Give the setter something to turn and to read. A vertical M16 x 2 screw raises a heavy bed. Its plain top end, 15.96 across, stands 22 above the bed's upper face, and this part goes on it.

Turning takes about 1.5 N m. Heights must be set to 0.1 mm. The bed has an engraved index line that runs from 26 to 36 from the screw's axis, toward the setter. A headstock stands 82 to the left of the axis, so there is no room for a full sweep with a long bar. The part must also keep the screw from dropping out of the bed. Oily hands, indoor air, 12 a year.

One turn lifts 2 mm, so 20 marks give 0.1 mm each. On a rim 50 across they stand 7.9 apart, easy to read and to halve by eye, and the rim ends 1 mm short of the index line. The marks are engraved 1 wide and 0.3 deep on top of the 6 mm rim.

Above it is a hub, 38 across. 1.5 N m at that radius would take nearly 80 N of finger grip, too much with oil, so the hub has four 6.2 holes for a 6 mm tommy bar. Together with the M5 set screw they divide the hub into five, and the setter moves the bar on by 72 degrees, or by 144 past the set screw, where the headstock is in the way.

The part is turned from C45 and reamed to 16. It is 22 high, flush with the screw's end. Its flat underside rests on the bed and holds the screw up.

The model, in build123d:

```python
"""Lift collar."""

import math
from build123d import *

RIGHT = (1, 0, 0)
CUT = Mode.SUBTRACT
COLLAR_D = 50
TICKS = 20
TICK_W = 1
TICK_DEEP = 0.3


def facing(points, way):
    """Places whose z axis points the given way."""
    return [Plane(origin=p, z_dir=way).location for p in points]


def ring_of(r, count, start=0):
    return [(r * math.cos(a), r * math.sin(a)) for a in (math.radians(start + 360 * i / count) for i in range(count))]


def holes(points, way, d, depth):
    """Holes into the face that looks the given way."""
    with Locations(facing(points, way)):
        Cylinder(d / 2, depth, align=(Align.CENTER, Align.CENTER, Align.MAX), mode=CUT)


def shape(points, plane=Plane.XY, r=0):
    """A closed outline, with its corners rounded if r is given."""
    with BuildSketch(plane) as sketch:
        with BuildLine():
            Polyline(*points, close=True)
        make_face()
        if r:
            fillet(sketch.vertices(), r)
    return sketch.sketch


def tick(length):
    """An engraved line along x, under z = 0."""
    with BuildPart() as groove:
        with BuildSketch():
            SlotOverall(length, TICK_W)
        extrude(amount=-TICK_DEEP)
    return groove.part


def contour(*points):
    """Half the section of a turned piece, as diameters and heights."""
    return shape([(d / 2, z) for d, z in points], Plane.XZ)


with BuildPart() as collar:
    revolve(contour((16, 0), (COLLAR_D, 0), (COLLAR_D, 6), (38, 6), (38, 21), (36, 22), (16, 22)), Axis.Z)
    holes([(19, 0, 14)], RIGHT, 5, 19)
    for x, y in ring_of(19, 5)[1:]:  # for a 6 mm tommy bar
        holes([(x, y, 14)], (x, y, 0), 6.2, 12)
    with Locations((0, 0, 6)), PolarLocations(COLLAR_D / 2, TICKS):  # 0.1 mm of height each
        add(tick(6), mode=CUT)

result = collar.part
```
